- Top of a benchtop plate reader's case, with its controls and the deck under its plate drawer. In mm: x from the left, y from the front, z from the bench.
- Base: 580 x 380, edge at z 68. M4 screws come up at z 152: (15, 30), (15, 226); at z 70: (450, 16), (567, 25), (567, 355), (15, 358).
- Drawer: y 74–178, underside z 87, reaches x 577. Its flap, 146 wide about y 126, folds out 35 from x 424, z 80.
- Keypad: 177 x 80 from x 140, sloping 17°, over a 116 x 37 display.
- Lid: 90 wide about x 363, on 3 mm pins at y 134, z 208. Shut, it bears 50 N.
- Cuvette holder's neck: 22 x 36 at (365, 100), top z 172. A foam gasket round it, 36 x 50 and 5 thick, lies on a shoulder at z 163 and seals against the cover from below.
- Rear hood: behind y 235, above z 85. Under it the chassis's back, x 34–546, y 364–366, stands up to z 160; the cover comes down over it.
- Spills run to a chute at x 416–440, y 46–206. Wiped with 70% ethanol; 800 yearly.

One moulding joins the sloping panel, the deck and the seats of lid, keypad and hood. It is flame-retardant ABS V0, 3.5 mm thick, with 1.5° of draft on the main walls. The hinge holes lie across the draw, so they are drilled afterwards in a jig instead of needing side cores.

The deck lies at z 85, 2 mm under the drawer. Its recess deepens from 3 to 10 mm toward the flap, which gives the flap room to fold out and leads drips inward. A sill there holds back about 0.5 x 42 x 2.4 x 154 mm = 7.8 ml; more runs over it into the chute.

The shut lid rests on a ledge, which takes the 50 N push. Under the keypad, a 146 x 40 mm opening lets the display through. The cuvette opening, 25 x 39 mm, leaves 1.5 mm round the neck. A kerb 2.5 mm high holds back liquid that creeps under the hood's edge. On both sides kerb and deck run forward to y 237.5, where the lip that the hood laps over ends, and stop there against a rib inside this lip. If they ended with the bay's hollow, at y 242, liquid would run along the kerb to a 4.5 mm gap and fall into the case, among mains parts. At the deck the rib is 2.5 mm thick and reaches in to x 8.5 on the left and x 548.5 on the right. It goes up to the roof, since a gap between them would be an undercut, and 0.6° of draft makes it 3.4 mm thick there.

CAD program (FreeCAD, mm):

```python
"""Cover."""

import math

import FreeCAD as App
import Part
from FreeCAD import Vector

UP = Vector(0, 0, 1)
RIGHT = Vector(1, 0, 0)

WIDTH, DEPTH, WALL, DRAFT, EDGE = 580, 380, 3.5, 1.5, 4.5
LEAN = math.tan(math.radians(DRAFT))
SEAM_Z = 68
DECK_Z = 85
BROW_Z = 166
FRONT_Y, CONSOLE_X, BEAD_X, BEAD_R, BEAD_END_R = 7.5, 432, 108, 6, 13
SLOPE, SLOPE_L, BROW_R, CONSOLE_BACK = 17, 154, 9, (230, 160)
LAP, LAP_PLAY = 2.5, 0.15  # half laps at the seams
BAY_X = 557
BAY_Y = 216
HOOD_Y = 235
HOOD_Z = 168
HOOD_STEP = 4
TRAY, TRAY_DEEP = (436, 558, 49, 203), (10, 3)
DOOR_W, DOOR_Z, SILL_Z = 148, 117.5, 77.5
CASE_SCREWS = [(15, 30, 152), (15, 226, 152), (450, 16, 70), (567, 25, 70), (567, 355, 70), (15, 358, 70)]
BAY_OPENING, BAY_GUSSET = (8.5, BAY_X - 8.5, HOOD_Y, DEPTH - 7), (23.5, 38)  # under the hood
PANEL = App.Placement(Vector(0, FRONT_Y + (BROW_Z - SEAM_Z) * LEAN, BROW_Z), App.Rotation(RIGHT, SLOPE))
CROWN, CROWN_H, FLANK = (BEAD_X, 408.5, 15.5, 139), 7, 9
CROWN_R = (CROWN[3] - CROWN[2]) ** 2 / (8 * CROWN_H) + CROWN_H / 2
BADGE, LABEL, LABEL_SINK = (18, 96, 114, 138), (18, 78, 15, 27), 0.3
PAD, PAD_FLOOR = (140, 317, 37.5, 117.5), 1.6
PAD_OPENING, SPRUE, SPRUE_HOLE = (162, 308, 72, 111.5), PANEL.multVec(Vector(275, 48, 0)), 8  # under the keypad
LID_X = 363
LID_W = 90
LID_SEAT = -6.5
HINGE_Y, HINGE_Z, KNUCKLE_R, KNUCKLE_L, KNUCKLE_FOOT, PIN_D = 130.5, 3.8, 3.5, 15, 13, 3
LID_BACK = HINGE_Y - 4
FIXED_KNUCKLES = (LID_X - LID_W / 2, LID_X + LID_W / 2 - KNUCKLE_L + 0.3)
HINGE = PANEL.multVec(Vector(LID_X, HINGE_Y, HINGE_Z))
WELL = (329, 397, 60, 123)
WELL_Z = 170
AXIS_Y = 126
HOLDER_AT = (365, -32)
NECK = (-11, 11, -12, 24)


def polygon(points):
    return Part.makePolygon(points + points[:1])


def shrunk(points, by, normal):
    """A convex polygon, counterclockwise about the normal, with its sides moved inward."""
    corners = []
    for before, point, after in zip(points[-1:] + points[:-1], points, points[1:] + points[:1]):
        a = normal.cross(point - before).normalize()
        b = normal.cross(after - point).normalize()
        corners.append(point + (a + b) * (by / (1 + a.dot(b))))
    return corners


def outline(x0, x1, y0, y1, z, r=0):
    if not r:
        return polygon([Vector(x0, y0, z), Vector(x1, y0, z), Vector(x1, y1, z), Vector(x0, y1, z)])
    centres = ((x1 - r, y0 + r, 270), (x1 - r, y1 - r, 0), (x0 + r, y1 - r, 90), (x0 + r, y0 + r, 180))
    arcs = [Part.makeCircle(r, Vector(x, y, z), UP, a, a + 90) for x, y, a in centres]
    edges = []
    for arc, following in zip(arcs, arcs[1:] + arcs[:1]):
        edges += [arc, Part.makeLine(arc.Vertexes[-1].Point, following.Vertexes[0].Point)]
    return Part.Wire(edges)


def grown(box, by):
    return box[0] - by, box[1] + by, box[2] - by, box[3] + by


def block(x0, x1, y0, y1, z0, z1, r=0, taper=0):
    """A block that tapers from z0 to z1."""
    inset = abs(z1 - z0) * math.tan(math.radians(taper))
    start = outline(x0, x1, y0, y1, z0, r)
    end = outline(*grown((x0, x1, y0, y1), -inset), z1, r - inset if r else 0)
    return Part.makeLoft([start, end], True, True)


def above(shape, point, normal):
    """The part of a shape on the normal's side of a plane."""
    half = Part.makeBox(2000, 2000, 1000, Vector(-1000, -1000, 0))
    half.Placement = App.Placement(point, App.Rotation(UP, normal))
    return shape.common(half).Solids[0]


def on_panel(shape):
    return shape.transformed(PANEL.toMatrix())


def deck_body(w, height):
    """The deck with the bead that runs along the front, standing on z = 0."""
    deck = block(*grown((BEAD_X, WIDTH, 0, DEPTH), -w), 0, height - w, taper=DRAFT)
    top = [e for e in deck.Edges if e.CenterOfMass.z > height - w - 0.01]
    deck = deck.makeFillet(BEAD_END_R - w, [min(top, key=lambda e: e.CenterOfMass.x)])
    rounded = []
    for e in deck.Edges:
        c = e.CenterOfMass
        if c.z > 0.1 and (c.y < w + 1 or c.x > WIDTH - w - 1 and c.y < DEPTH / 2 + 1):
            rounded.append(e)
    return deck.makeFillet(BEAD_R - w, rounded)


def console_body(w):
    brow, crest = PANEL.multVec(Vector(0, 0, 0)), PANEL.multVec(Vector(0, SLOPE_L, 0))
    side = [Vector(0, FRONT_Y - SEAM_Z * LEAN, 0), Vector(0, CONSOLE_BACK[0], 0), Vector(0, *CONSOLE_BACK), crest, brow]
    console = Part.Face(polygon(shrunk(side, w, RIGHT))).extrude(Vector(WIDTH, 0, 0))
    long_edges = [e for e in console.Edges if e.Length > WIDTH - 1]
    console = console.makeFillet(BROW_R - w, sorted(long_edges, key=lambda e: e.CenterOfMass.z)[-2:])
    console = console.common(block(w, CONSOLE_X - w, 0, DEPTH, SEAM_Z, crest.z, taper=DRAFT)).Solids[0]
    ends = [e for e in console.Edges
            if e.BoundBox.XLength < 10 and e.CenterOfMass.z > SEAM_Z + 1 and e.CenterOfMass.y < BAY_Y]
    return console.makeFillet(EDGE - w, ends)


def bay_section(w, y, z):
    """The stepped section of the rear bay, from z up."""
    def inset(h):
        return w + (h - SEAM_Z) * LEAN

    high, low = HOOD_Z + HOOD_STEP - w, HOOD_Z - w
    return Part.Face(polygon([
        Vector(inset(z), y, z), Vector(BAY_X - inset(z), y, z), Vector(BAY_X - inset(low), y, low),
        Vector(CONSOLE_X + HOOD_STEP - 0.4 * w, y, low), Vector(CONSOLE_X - 0.4 * w, y, high),
        Vector(inset(high), y, high)]))


def bay_body(w, back):
    bay = bay_section(w, back, SEAM_Z).extrude(Vector(0, BAY_Y - back, 0))
    bay = above(bay, Vector(0, BAY_Y + w, SEAM_Z), Vector(0, 1, -LEAN))
    rounded = []  # the front's edges and the shoulders
    for e in bay.Edges:
        c = e.CenterOfMass
        if c.z > DECK_Z and c.y < back - 1 and (c.y < BAY_Y + w + 4 or abs(c.x - CONSOLE_X) > 20):
            rounded.append(e)
    return bay.makeFillet(EDGE - w, rounded)


def crown_body(w, foot):
    """The crowned panel with its conical flanks, above the level foot of the slope."""
    x0, x1, y0, y1 = CROWN
    r = CROWN_R - w
    section = Part.Face(polygon([
        Vector(x0 + w / 3, 0, r), Vector(x0 + w / 3 - 2 * FLANK, 0, r - 2 * CROWN_H),
        Vector(x1 - w / 3 + 2 * FLANK, 0, r - 2 * CROWN_H), Vector(x1 - w / 3, 0, r)]))
    section.rotate(Vector(0, 0, 0), RIGHT, -20)
    crown = section.revolve(Vector(0, 0, 0), RIGHT, 40)
    crown = above(crown, Vector(0, 0, CROWN_R - CROWN_H + foot), UP)
    return crown.translated(Vector(0, (y0 + y1) / 2, CROWN_H - CROWN_R))


def panel_recess(box, floor, height=15):
    """A recess in the slope, its back wall laid over to draw upward."""
    x0, x1, y0, y1 = grown(box, height * LEAN)
    rim = outline(x0, x1, y0, y1 + height * math.tan(math.radians(SLOPE)), floor + height)
    return on_panel(Part.makeLoft([outline(*box, floor), rim], True, True))


def display_opening():
    return panel_recess(PAD_OPENING, -4, 7)


def tray_body(w):
    """The deck's recess, which deepens toward the flap."""
    fall = (TRAY_DEEP[0] - TRAY_DEEP[1]) / (TRAY[1] - TRAY[0])
    tray = block(*grown((CONSOLE_X - 10, *TRAY[1:]), w), DECK_Z + 1, SEAM_Z, taper=DRAFT)
    return above(tray, Vector(TRAY[0], 0, DECK_Z - TRAY_DEEP[0] - w), Vector(-fall, 0, 1))


def lap_body(w, height):
    plans = []
    for x0, x1, y0, r in ((0, CONSOLE_X, FRONT_Y, EDGE), (BEAD_X, WIDTH, 0, BEAD_R)):
        plan = Part.makeBox(x1 - x0 - 2 * w, DEPTH - y0 - 2 * w, height, Vector(x0 + w, y0 + w, SEAM_Z))
        corners = [e for e in plan.Edges
                   if abs(e.CenterOfMass.z - SEAM_Z - height / 2) < 0.01 and e.CenterOfMass.y < y0 + w + 1]
        plans.append(plan.makeFillet(r - w, corners))
    return plans[0].fuse(plans[1]).removeSplitter()


def cover_body(w):
    lid_seat = (LID_X - LID_W / 2 - 0.4, LID_X + LID_W / 2 + 0.4, CROWN[2] - 0.7, HINGE_Y + 2.5)
    body = deck_body(w, DECK_Z - SEAM_Z).translated(Vector(0, 0, SEAM_Z))
    body = body.fuse(block(w, CONSOLE_X, BAY_Y, DEPTH - w, SEAM_Z, DECK_Z - w, taper=DRAFT)).removeSplitter()
    body = body.cut(tray_body(w))
    body = body.fuse([console_body(w), bay_body(w, HOOD_Y + 2 * w), on_panel(crown_body(w, -w - 0.5))]).removeSplitter()
    body = body.cut(panel_recess(grown((PAD[0], PAD[1] + 2, *PAD[2:]), w + 0.2), PAD_FLOOR - w))
    body = body.cut(panel_recess(grown(lid_seat, w), LID_SEAT - w))
    body = body.cut(block(*grown(WELL, w + 1), WELL_Z + 40, WELL_Z - w, r=4 + w, taper=DRAFT))
    return body.removeSplitter()


def cover_outside():
    body = cover_body(0).fuse(bay_body(WALL / 2 + LAP_PLAY, HOOD_Y + LAP)).removeSplitter()
    body = body.cut([panel_recess(BADGE, -0.6, 2), panel_recess(grown(LABEL, 0.3), -LABEL_SINK, 2)])
    body = body.fuse(block(TRAY[0] - 0.5, TRAY[0] + 2, TRAY[2] - 1, TRAY[3] + 1, SILL_Z - 4.5, SILL_Z, taper=DRAFT)).removeSplitter()  # sill that holds drips back; more runs down the base's chute
    body = body.fuse(block(*grown(BAY_OPENING, LAP), DECK_Z, DECK_Z + LAP, taper=DRAFT)).removeSplitter()  # kerb inside the hood
    x0, _, _, y1 = BAY_OPENING
    body = body.cut(block(x0 + 1, x0 + BAY_GUSSET[0], y1 - BAY_GUSSET[1], y1 - 1, DECK_Z, DECK_Z + LAP, taper=-DRAFT))
    y, z = HINGE.y, HINGE.z
    foot = KNUCKLE_R + KNUCKLE_FOOT * LEAN
    for x in FIXED_KNUCKLES:
        left, right = Vector(x, y - KNUCKLE_R, z), Vector(x, y + KNUCKLE_R, z)
        arc = Part.Arc(left, Vector(x, y, z + KNUCKLE_R), right).toShape()
        sides = Part.makePolygon([right, Vector(x, y + foot, z - KNUCKLE_FOOT), Vector(x, y - foot, z - KNUCKLE_FOOT), left])
        knuckle = Part.Face(Part.Wire([arc] + sides.Edges)).extrude(Vector(KNUCKLE_L - 0.3, 0, 0))
        knuckle = knuckle.common(block(x, x + KNUCKLE_L - 0.3, y - 9, y + 9, z - KNUCKLE_FOOT, z + 9, taper=0.6))
        body = body.fuse(knuckle).removeSplitter()
    half = LID_W / 2 - KNUCKLE_L - 1.5
    x = LID_X - half
    rib = Part.Face(polygon([  # rib that traps light
        Vector(x, LID_BACK - 4.4, LID_SEAT - 1), Vector(x, LID_BACK - 1.8, LID_SEAT - 1),
        Vector(x, LID_BACK, -1), Vector(x, LID_BACK - 2.2, -1)])).extrude(Vector(2 * half, 0, 0))
    return body.fuse(on_panel(rib)).removeSplitter()


def cover_moulding():
    cover = cover_outside()
    x0, x1, y0, y1 = BAY_OPENING
    ribs = [block(*side, y0, y0 + 9, DECK_Z - WALL, HOOD_Z + HOOD_STEP, taper=-0.6) for side in ((0, x0), (x1, BAY_X))]
    hollow = cover_body(WALL).cut(ribs)  # leaves deck and kerb whole up to a rib inside each side lip
    cover = cover.cut([hollow, lap_body(WALL / 2 - LAP_PLAY, LAP + 0.3), display_opening()])
    opening = [Vector(x0, y0, SEAM_Z), Vector(x1, y0, SEAM_Z), Vector(x1, y1, SEAM_Z),
               Vector(x0 + BAY_GUSSET[0], y1, SEAM_Z), Vector(x0, y1 - BAY_GUSSET[1], SEAM_Z)]
    height = DECK_Z + LAP - SEAM_Z
    top = [p + Vector(0, 0, height) for p in shrunk(opening, height * LEAN, UP)]
    cover = cover.cut(Part.makeLoft([polygon(opening), polygon(top)], True, True))
    cover = cover.cut(block(CONSOLE_X - 10, TRAY[0], AXIS_Y - DOOR_W / 2 - 0.5, AXIS_Y + DOOR_W / 2 + 0.5, SEAM_Z, DOOR_Z, taper=0.6))
    neck = block(*grown(NECK, 1.5), WELL_Z - 4, WELL_Z + 1, r=2, taper=DRAFT)
    cover = cover.cut(neck.translated(Vector(HOLDER_AT[0], AXIS_Y + HOLDER_AT[1], 0)))
    inside = cover_body(WALL - 0.5)
    bosses = []
    for point in CASE_SCREWS:
        boss = Part.makeCone(5, 5 + 24 * math.tan(math.radians(0.6)), 24, Vector(*point))
        bosses.append(boss.common(inside))
    cover = cover.fuse(bosses).removeSplitter()
    for point in CASE_SCREWS:
        depth = 15 if point[2] > DECK_Z else 11.5
        cover = cover.cut(Part.makeCylinder(2.5, 8, Vector(*point)))
        cover = cover.cut(Part.makeCone(2.3, 2.3 - depth * math.tan(math.radians(1)), depth, Vector(*point)))
    y, z = HINGE.y, HINGE.z
    for x in FIXED_KNUCKLES:
        cover = cover.cut(block(x + 2.2, x + KNUCKLE_L - 2.5, y - 1.4, y + 1.4, z - KNUCKLE_FOOT - 3, z - 3.3, taper=DRAFT))
    return cover


cover = cover_moulding()
cover = cover.cut(Part.makeCylinder(SPRUE_HOLE / 2, 3 * WALL, SPRUE - Vector(0, 0, 1.5 * WALL)))
cover = cover.cut(Part.makeCylinder(PIN_D / 2, LID_W, HINGE - Vector(LID_W / 2, 0, 0), RIGHT))

result = cover.removeSplitter()
Part.show(result)
```
